Outer shell of a 110 V dryer without earth, on a cabinet's rear wall. Origin: mounting face centre; x across, y up, z outward, in mm.

- **Wall:** 3 mm acrylic, window 182 x 137, behind sponge squeezed to 2. Screws mustn't load the acrylic; notches pass them at (±27, ±72.5), (±81, ±72.5), (±95, 0). A rail limits height to y 80.5.
- **Inner front:** screws at (±85, ±45).
- **Gel basket:** on (31 ±28, ±41.5), z 28.5. Its 20 W heater limits itself at 120 °C.
- **Timer board:** on (-47.5 ±23, 10 ±36), z 29.5, shielded from that heat but wired to the heater.
- **Two shutters:** 71 wide, centred x 31, on 3 mm pivots at y ±59.5, z 0, inserted from the cabinet. Springs pull each toward y 0 with 20.5 N. They seal 10 x 58 areas above and below, centred z 11, which open to the room.
- **Mains inlet:** underside, cutout 20 x 12, x -56, z 24.

2,000 yearly.

With no earth, the shell itself must insulate, so it is moulded in flame-retardant polycarbonate with 2.5 mm walls. The body is 160 x 135 mm and 40 mm deep.

A 204 x 159 mm flange overlaps the window by 11 mm all round. At the ten wall screws, collars stand 5 mm proud: 2 mm of squeezed sponge plus 3 mm of acrylic. The screws tighten on these and not on the panel. Four 2 mm collars do the same for the front. All these pilots end blind, 1.8 mm short of the outside.

A divider, 2.4 mm thick at its root, separates the timer from the gel's heat. A notch in its rim passes the heater's leads.

The shutters' pivots drop into forks with 3.3 mm slots. The slots open toward the cabinet, square to the springs' pull, so their sides take the 20.5 N.

Six ports of 8 x 10 mm above and six below join the shutters' areas to the room. Bosses carry the basket and the board.

The part in CadQuery (millimetres):

```python
"""Dryer casing."""

from math import radians, tan
import cadquery as cq

SKIN = 2.5
DRAFT = 0.6
PLAY = 0.15
PANEL_T = 3
DRYER_H = 135
DRYER_OUT = 40
DRYER_RADII = (14, 8, 4)
DRYER_W = 160
DRYER_DRAFT = 1
FLANGE = (204, 159)
FLANGE_R = 8
FLANGE_T = 3
JOINT = 2
COLLAR_D = 6
CHAMBER_X, CHAMBER_W, POCKET_X = 31, 93, -47.5
DIVIDER_X = CHAMBER_X - CHAMBER_W / 2 - 0.8
GASKET_ROOM_H = DRYER_H - 2 * SKIN
MOUNT_SCREWS = [(x, y) for x in (-81, -27, 27, 81) for y in (-72.5, 72.5)] + [(-95, 0), (95, 0)]
SHELL_SCREWS = [(x, y) for x in (-85, 85) for y in (-45, 45)]
PORTS, PORT, PORT_Z = range(-25, 26, 10), (8, 10), 11
WING_TOP = 1.5
PIVOT_D = 3
PIVOT_L = 85
CHEEK = (2.8, 27)
FORK_X = 37
FORK_H = 3
PAD_T = 3
BEAD_H = 1.5
BITE = 0.5
PAD_AT = WING_TOP + BEAD_H - BITE
PIVOT_Y = DRYER_H / 2 - SKIN - PAD_T - PAD_AT
BASKET_Z = 13.5
WELL_DEEP = 15
BASKET_SCREWS = [(x, y) for x in (-28, 28) for y in (-41.5, 41.5)]
BOARD_Y = 10
BOARD_Z = 29.5
BOARD_SCREWS = [(x, y) for x in (-23, 23) for y in (-36, 36)]
INLET_X = -56
INLET_Z = 24
INLET_HOLE = (20, 12)
LEAD_NOTCH_Y = -20
HARD_PILOT = 2.5
SMALL_BOSS = 6.5


def pegs(places, d, root, tip):
    """Drafted pegs, narrowing from root to tip."""
    length = abs(tip - root)
    peg = cq.Solid.makeCone(
        d / 2,
        d / 2 - length * tan(radians(DRAFT)),
        length,
        cq.Vector(0, 0, root),
        cq.Vector(0, 0, 1 if tip > root else -1),
    )
    return cq.Workplane("XY").pushPoints(places).eachpoint(lambda loc: peg.moved(loc), True)


def facing_down(x, z):
    return cq.Workplane(cq.Plane((x, 0, z), (1, 0, 0), (0, 0, -1)))


def casing_form(inset):
    top, bottom, side = (r - inset for r in DRYER_RADII)
    return (
        cq.Workplane("XY")
        .rect(DRYER_W - 2 * inset, DRYER_H - 2 * inset)
        .extrude(DRYER_OUT - inset, taper=DRYER_DRAFT)
        .faces(">Z").edges(">Y").fillet(top)
        .faces(">Z").edges("<Y").fillet(bottom)
        .edges().filter(lambda e: abs(e.Center().x) > 1 and e.Center().z > 0.1).fillet(side)
    )


def cheeks(shell, x, floor, tip):
    """Four ribs beside the shutters, from a shell's floor to a tip beyond its rim"""
    room = shell.union(cq.Workplane("XY").box(DRYER_W, GASKET_ROOM_H - 1, 2 * abs(tip)))
    return (
        facing_down(CHAMBER_X, floor)
        .rarray(2 * x, DRYER_H, 2, 2)
        .rect(*CHEEK)
        .extrude(abs(tip - floor), taper=DRAFT)
        .intersect(room)
    )


floor = DRYER_OUT - SKIN

# keeps the timer from the hot chamber
divider = facing_down(DIVIDER_X, floor).rect(2.4, 2 * DRYER_H).extrude(floor + 1, taper=DRAFT)
room = casing_form(SKIN).cut(divider)

flange = cq.Sketch().rect(*FLANGE).vertices().fillet(FLANGE_R)
part = (
    cq.Workplane("XY")
    .placeSketch(flange)
    .extrude(FLANGE_T, taper=DRYER_DRAFT)
    .union(casing_form(0))
    .cut(room)
)

# the screws tighten on collars, which set the gasket's squeeze
for places, collar, top in ((SHELL_SCREWS, -JOINT, 7), (MOUNT_SCREWS, -JOINT - PANEL_T, 5)):
    part = (
        part.union(pegs(places, COLLAR_D, 0, collar))
        .union(pegs(places, SMALL_BOSS, FLANGE_T - 1, top))
        .cut(pegs(places, HARD_PILOT, collar, top - 1.8))
    )

# forks, square to the springs' pull
forks = (
    cq.Workplane("YZ", origin=(CHAMBER_X, 0, 0))
    .pushPoints([(PIVOT_Y, -FORK_H), (-PIVOT_Y, -FORK_H)])
    .slot2D(2 * FORK_H + PIVOT_D + 2 * PLAY, PIVOT_D + 2 * PLAY, 90)
    .extrude(PIVOT_L / 2, both=True)
)
part = part.union(cheeks(casing_form(1), FORK_X, floor + 1, -FORK_H)).cut(forks)

for places, tip, deep in (
    ([(CHAMBER_X + x, y) for x, y in BASKET_SCREWS], BASKET_Z + WELL_DEEP, 9),
    ([(POCKET_X + x, BOARD_Y + y) for x, y in BOARD_SCREWS], BOARD_Z, 8.5),
):
    part = part.union(pegs(places, SMALL_BOSS, floor + 1, tip)).cut(pegs(places, HARD_PILOT, tip, tip + deep))

grilles = (
    cq.Workplane("XY", origin=(0, 0, PORT_Z))
    .pushPoints([(CHAMBER_X + x, y * DRYER_H / 2) for x in PORTS for y in (-1, 1)])
    .box(PORT[0], 3 * SKIN, PORT[1])
)

# snap-in inlet, IEC 60320 C8
inlet = (
    cq.Workplane("XY")
    .box(INLET_HOLE[0], 3 * SKIN, INLET_HOLE[1])
    .translate((INLET_X, -DRYER_H / 2, INLET_Z))
)

lead_notch = (
    cq.Workplane("XY", origin=(DIVIDER_X, LEAD_NOTCH_Y, 0))
    .rect(8, 5)
    .extrude(5, taper=DRYER_DRAFT)
    .edges("not <Z")
    .fillet(1)
)

result = part.cut(grilles).cut(inlet).cut(lead_notch)
```
